- Links a drone rotor's spinning bell to two ball bearings and centres the propeller hub.
- Datum: lower face of the lower bearing, z up.
- Bearings of 12 mm bore at z = 0 to 8 and 28 to 36, with a loose spacer between their inner rings.
- The bell has a 12 mm bore from z = 36 to 43.5, then a counterbore 18.5 wide up to its top at 46. Its boss rests on the upper inner ring.
- The hub lies on the bell's top and has a 12 mm centre hole, 8 deep.
- An M6 screw and a large washer close the stack from below.
- Thrust: 370 N upward, from bell to lower bearing. The motor's torque goes from bell to hub directly.
- Wet, outdoors. 1,600 a year.

With no torque to carry, the shaft is mainly a tie and a centring pin. I turn it from 303 stainless, which cuts cleanly and resists the wet.

The bell pushes up under an 18 mm head, 2.3 thick, that sits 0.2 below the top of the counterbore. From there the thrust runs down the shaft to the M6 screw, whose washer lifts the lower inner ring. In the screw it is 370 N / 20 mm² = 18 MPa.

The journal is 12.005, a k5 fit that keeps the inner rings from creeping. Above z = 36 it grows to 12.03 for a press fit in the bell. The lower end stops at z = 0.5, short of the ring's face. The washer therefore bears on the ring and clamps both rings, spacer and bell as one stack.

On top, an 11.98 pilot stands 3 mm proud and centres the hub.

A head as thick as its counterbore is deep could, with ±0.1 on each, stand 0.2 proud and hold the hub off the bell. At 2.3 it is flush at worst. The bell's edge under the head is sharp, so the radius that a turning tool leaves in a plain corner would lift the head too. The 12.03 diameter therefore has a groove 1 wide and 0.3 deep right under the head, which leaves 6 mm of press fit.

The part in build123d (millimetres):

```python
"""Motor shaft. The lower face of the lower bearing, z = 0 in the brief, is at z = 42 here."""

from math import radians, sin, tan
from build123d import *

MOUNT_TOP = 42
BEARING_BORE = 12
COLUMN_TOP = 78
BELL_TOP = 88
SHAFT_HEAD, PILOT_D, PILOT_H = (18, 2.3), 12, 3  # the shaft's end centres the hub
HEAD_SEAT = BELL_TOP - 2.5  # the floor of the bell's counterbore, which is 0.2 deeper than the head is thick
UNDERCUT = (1, 0.3)  # width and depth of the groove under the head, which clears the bell's sharp edge
PITCH = {3: 0.5, 4: 0.7, 5: 0.8, 6: 1, 12: 1.25}
Z = Vector(0, 0, 1)


def outline(corners):
    """A face through corners (x, y), or (x, y, radius) where a corner is round."""
    points, runs = [Vector(c[0], c[1]) for c in corners], []
    for k, (p, c) in enumerate(zip(points, corners)):
        a, b = (points[k - 1] - p).normalized(), (points[(k + 1) % len(points)] - p).normalized()
        half, r = radians(a.get_angle(b)) / 2, c[2] if len(c) > 2 else 0
        runs.append((p + a * (r / tan(half)), p + (a + b).normalized() * (r / sin(half) - r), p + b * (r / tan(half))) if r else (p,))
    edges = []
    for run, after in zip(runs, runs[1:] + runs[:1]):
        edges += [Edge.make_three_point_arc(*run)] if len(run) > 1 else []
        edges += [Edge.make_line(run[-1], after[0])] if (run[-1] - after[0]).length > 1e-6 else []
    face = Face(Wire(edges))
    return face if face.normal_at().Z > 0 else -face


def turned(profile, on=Plane.XY, mode=Mode.ADD):
    """Corners (radius, height) revolved about the normal of a plane."""
    revolve(on * (Plane.XZ * outline(profile)), Axis(on.origin, on.z_dir), mode=mode)


def hole(at, along, d, depth):
    return {"at": Vector(at), "along": Vector(along), "d": d, "depth": depth}


def tapped(at, along, size, depth, through=False):
    return {**hole(at, along, round(size - PITCH[size], 1), depth + (0 if through else 3 * PITCH[size])), "tap": size, "tap_depth": depth}


def drill(holes):
    """Threads are plain, at their major diameter."""
    for sizes in (("d", "depth"), ("tap", "tap_depth")):
        tools = [Solid.make_cylinder(h[sizes[0]] / 2, h[sizes[1]] + 0.5, Plane(h["at"] - h["along"] * 0.5, z_dir=h["along"])) for h in holes if sizes[0] in h]
        if tools:
            add(tools, mode=Mode.SUBTRACT)
    for h in holes:
        if "countersink" in h:
            add(Solid.make_cone(h["countersink"] / 2, h["d"] / 4, h["countersink"] / 2 - h["d"] / 4, Plane(h["at"], z_dir=h["along"])), mode=Mode.SUBTRACT)


SHAFT_END, JOURNAL_R = MOUNT_TOP + 0.5, BEARING_BORE / 2 + 0.0025  # k5; the shaft ends short, so that its screw clamps rings and spacer
SHAFT_PROFILE = [(0, SHAFT_END), (5.5, SHAFT_END), (JOURNAL_R, SHAFT_END + 0.5), (JOURNAL_R, COLUMN_TOP), (6.015, COLUMN_TOP + 0.5), (6.015, HEAD_SEAT - UNDERCUT[0]), (6.015 - UNDERCUT[1], HEAD_SEAT - UNDERCUT[0]), (6.015 - UNDERCUT[1], HEAD_SEAT), (SHAFT_HEAD[0] / 2, HEAD_SEAT), (SHAFT_HEAD[0] / 2, HEAD_SEAT + SHAFT_HEAD[1]),
                 (PILOT_D / 2 - 0.01, HEAD_SEAT + SHAFT_HEAD[1]), (PILOT_D / 2 - 0.01, BELL_TOP + PILOT_H - 0.5), (PILOT_D / 2 - 0.51, BELL_TOP + PILOT_H), (0, BELL_TOP + PILOT_H)]
SHAFT_HOLE = tapped((0, 0, SHAFT_END), Z, 6, 13)

with BuildPart() as shaft:
    turned(SHAFT_PROFILE)
    drill([SHAFT_HOLE])

result = shaft.part
```
